Design the core of a buoyancy piston for an underwater float. It carries a plastic sleeve that does the sliding and sealing, and it links that sleeve to a screw drive. Heights count downward from the piston's top face.

- Sleeve: bore 22 mm, outside 37.8 mm, 88 mm long, with its top at 6. It must be held both ways, with about 0.4 mm of end play for swelling, and sealed on the core.
- The top enters a 38 mm cylinder.
- A drive nut is fixed on top, over a 6 mm crosshead, by four M3 threads on a 27 mm circle. Its 15 mm pilot reaches 4 mm into the core and floats 0.5 mm sideways.
- The drive's 10 mm screw reaches 88 mm into the core at full retraction.
- Nothing may reach below 125, where the deck is.
- The sea pushes up with 1,700 N in proof.

6 a year, wetted by sea water.

Its lower end lives in the sea, so the core is 316 stainless, turned in one piece with its flange and ground on the rod. The rod is 21.94 mm, a close slip fit in the sleeve.

The flange is 36 mm across, so it enters the 38 mm cylinder, and 6 mm thick for the M3 threads. The sleeve bears on it from below: the sea's share on the sleeve is about 1,130 N at 15 bar, or 2 MPa on the acetal. A groove for a retaining ring holds the sleeve's other end with the end play asked for.

Two O-ring grooves, 2 mm deep, seal the rod in the sleeve near its lower end. A 12 mm blind bore, 90 mm deep, takes the screw at full retraction and leaves about 3 mm of wall under those grooves. Its mouth opens to 16 mm for the floating nut. The rod is 123 mm long overall and runs on 29 mm below the sleeve, with a chamfered tip.

The part in CadQuery (millimetres):

```python
"""Piston, built upward from its tip at z = 0, so that its top face lies at z = 123.

Constants named _Z count upward from the centre of the float, where the top face is at -47 with the piston fully out.
"""

import cadquery as cq

CORD_DEPTH, CORD_WIDTH = 2.05, 3.6  # AS568 100-series O-rings and their static grooves
BOSS_Z = -106
RING_H = 30
SPACER_H = 7
RING_Z = BOSS_Z - SPACER_H - RING_H
PISTON_D, TIP_Z, TIP_LEAD = 22, -170, 1.5
ROD_PLAY = 0.06
GLAND_TOP_Z = -47
MOUTH_Z = RING_Z + 2
SEALS_Z = (MOUTH_Z + 5, MOUTH_Z + 11)
KEEPER_D = 21
KEEPER_T = 1.2
KEEPER_SLOT = 1.3
SLEEVE_END_PLAY = 0.4
KEEPER_Z = MOUTH_Z - SLEEVE_END_PLAY - KEEPER_T
FLANGE_H, FLANGE_SCREWS, FLANGE_CIRCLE = 6, 4, 27  # piston and nut alike
PISTON_FLANGE_D = 36
PISTON_BORE, PISTON_DEPTH = 12, 90
PISTON_LENGTH = GLAND_TOP_Z - TIP_Z
CROSSHEAD_H = 6
NUT_D = 16
NUT_PILOT = 10


def band(inner, outer, low, high):
    """A ring, to be cut as a groove."""
    return cq.Workplane("XY", origin=(0, 0, low)).circle(outer / 2).circle(inner / 2).extrude(high - low)


def cord_groove(root_d, z):
    """An outside O-ring groove, whose middle is at height z."""
    return band(root_d, PISTON_D, z - CORD_WIDTH / 2, z + CORD_WIDTH / 2)


rod_d, under, keeper = PISTON_D - ROD_PLAY, PISTON_LENGTH - FLANGE_H, KEEPER_Z - TIP_Z
piston = (
    cq.Workplane("XZ")
    .polyline([
        (0, 0),
        ((rod_d - TIP_LEAD) / 2, 0),
        (rod_d / 2, TIP_LEAD),
        (rod_d / 2, under),
        (PISTON_FLANGE_D / 2, under),
        (PISTON_FLANGE_D / 2, PISTON_LENGTH),
        (0, PISTON_LENGTH),
    ])
    .close()
    .revolve(360, (0, 0), (0, 1))
    .faces(">Z")
    .workplane(origin=(0, 0, PISTON_LENGTH))
    .cboreHole(PISTON_BORE, NUT_D, NUT_PILOT - CROSSHEAD_H + 1, PISTON_DEPTH)
    .faces(">Z")
    .edges()
    .chamfer(0.5)
)
for z in SEALS_Z:
    piston = piston.cut(cord_groove(PISTON_D - 2 * CORD_DEPTH, z - TIP_Z))
piston = piston.cut(band(KEEPER_D, PISTON_D, keeper, keeper + KEEPER_SLOT))
piston = (
    piston.faces(">Z")
    .workplane(origin=(0, 0, PISTON_LENGTH))
    .polarArray(FLANGE_CIRCLE / 2, 45, 360, FLANGE_SCREWS)
    .hole(3)
)

result = piston
```
